Pupils fit a toy car's wheels by hand, and this piece joins each wheel to the axle. Positions run outward from the adapter's inner end, which stands 0.2 mm off the turning axle's case.
- The steel axle ends in a hexagon, 2.59 mm across flats, which reaches 7.3 mm in.
- The wheel's inner face must stand at 9.8 mm. In its middle is a socket 7.00 mm wide, for a stud 7 mm long; 1.2 mm ribs form a 10 mm grid round it, flush with the face, inside a mouth 30.6 mm across.
- Torque: up to 0.12 N m through one wheel.
- It goes on and comes off by hand, many times, yet stays on in use.
- It must not let the wheel wobble.
- Two per car, so 40,000 a year.

Torque and grip get separate features here, because a hexagon pressed tight enough to stay on would be hard to pull off. The hexagonal socket has 0.06 mm of play and takes the torque on its flats: 0.12 N m gives a mean pressure of about 8 MPa. The grip comes from three small round ribs at the bottom, 2 mm long, which bite 0.03 mm each into every second flat. Ramps lead the axle in between them, and its tip stops on the socket's floor.

On the wheel's side there is a hollow 7.06 mm stud. Round it a plate 19 mm square and 1.5 mm thick rests on the wheel's ribs, which keeps the wheel from tilting on the stud. Four diagonal gussets carry the plate's corners back to the 6.4 mm hub.

The piece is injection moulded in ABS, like the studs it works with. It parts at the plate, and socket and stud hollow both lie along the axle, so it needs no slides.

The part in CadQuery (millimetres):

```python
"""Wheel adapter."""

import math
import cadquery as cq

WALL = 1.5
EDGE = 0.5
DRAFT = 0.5
SMALL_ROUND = 0.5  # inside corners: less at ribs and where a stud's corner passes
SOCKET = 7
STUD_PRESS = 0.06  # the tools hold studs and sockets to 0.015 each, as block systems do
STUD, STUD_LENGTH, STUD_HOLLOW, STUD_CORNER = SOCKET + STUD_PRESS, 7, 4.4, 0.6
STUD_TIP, STUD_EASE = 2, 5
LEAD_IN = 0.3
CASE_HALF = 10
AXLE_HALF = 17.5
AXLE_HEX = 2.6
ADAPTER_Y, WHEEL_Y = CASE_HALF + 0.2, 20
ADAPTER_HUB, ADAPTER_PLATE, ADAPTER_CORNER = 6.4, 19, 1.5
ADAPTER_PLAY, ADAPTER_RIB, ADAPTER_RIB_LENGTH, ADAPTER_RAMP = 0.05, 0.6, 2, 10  # over the axle's flats, and the round ribs that grip them
ADAPTER_PRESS = 0.07  # the ribs still grip the thinnest headed axle


def at_height(z):
    return cq.Workplane("XY", origin=(0, 0, z))


def stud(z):
    """A hollow square stud with an eased tip."""
    outline = cq.Sketch().rect(STUD, STUD).vertices().fillet(STUD_CORNER)
    peg = at_height(z).placeSketch(outline).extrude(STUD_LENGTH - STUD_TIP, taper=DRAFT)
    tip = cq.Solid.extrudeLinear(peg.faces(">Z").val(), cq.Vector(0, 0, STUD_TIP), STUD_EASE)
    room = (
        at_height(z + STUD_LENGTH)
        .rect(STUD_HOLLOW, STUD_HOLLOW)
        .extrude(-STUD_LENGTH, taper=DRAFT)
        .edges("not >Z")
        .fillet(SMALL_ROUND)
    )
    return peg.union(cq.Workplane(obj=tip)).cut(room)


ADAPTER_LENGTH = WHEEL_Y - ADAPTER_Y

back, half = ADAPTER_LENGTH - WALL, ADAPTER_PLATE / 2

plate = at_height(back).rect(ADAPTER_PLATE, ADAPTER_PLATE).extrude(WALL).edges("|Z").fillet(ADAPTER_CORNER)
hub = at_height(back).circle(ADAPTER_HUB / 2).extrude(-back, taper=DRAFT)

span = 2 * (half + 2)
gussets = (
    at_height(back).rect(span, span).extrude(WALL)
    .union(at_height(back).rect(span, 1.5).extrude(1 - back, taper=DRAFT))
    .union(at_height(back).rect(1.5, span).extrude(1 - back, taper=DRAFT))
    .union(at_height(back).circle(ADAPTER_HUB / 2).extrude(1 - back, taper=DRAFT))
)
gussets = (
    gussets.edges()
    .filter(lambda e: 2 < e.Center().z < back + EDGE and math.hypot(e.Center().x, e.Center().y) < half)
    .fillet(SMALL_ROUND)
)
cone = cq.Solid.makeCone(ADAPTER_HUB / 2 - 0.2, half + 1.8, back - 1, pnt=cq.Vector(0, 0, 1))
gussets = gussets.intersect(cq.Workplane(obj=cone)).rotate((0, 0, 0), (0, 0, 1), 45)

adapter = plate.union(hub).union(gussets).union(stud(ADAPTER_LENGTH))

# Slips over the axle's hexagon, whose tip stops on the floor; three ramped ribs grip it, so it goes on and off by hand
floor = AXLE_HALF - ADAPTER_Y
ramp = floor - ADAPTER_RIB_LENGTH
rib_radius = (AXLE_HEX - ADAPTER_PRESS + ADAPTER_RIB) / 2
socket = (
    at_height(0)
    .polygon(6, AXLE_HEX + ADAPTER_PLAY, circumscribed=True)
    .extrude(floor)
    .rotate((0, 0, 0), (0, 0, 1), 30)
)
ribs = at_height(ramp).polarArray(rib_radius, 90, 360, 3).circle(ADAPTER_RIB / 2).extrude(ADAPTER_RIB_LENGTH)
ramps = at_height(ramp).polarArray(rib_radius, 90, 360, 3).circle(ADAPTER_RIB / 2).extrude(-EDGE, taper=ADAPTER_RAMP)
adapter = adapter.cut(socket).union(ribs).union(ramps)

# A chamfer at the mouth of the bore
size = 2 * LEAD_IN
adapter = adapter.cut(at_height(0).circle((AXLE_HEX - 0.2) / 2 + size).extrude(size, taper=45))

result = adapter
```
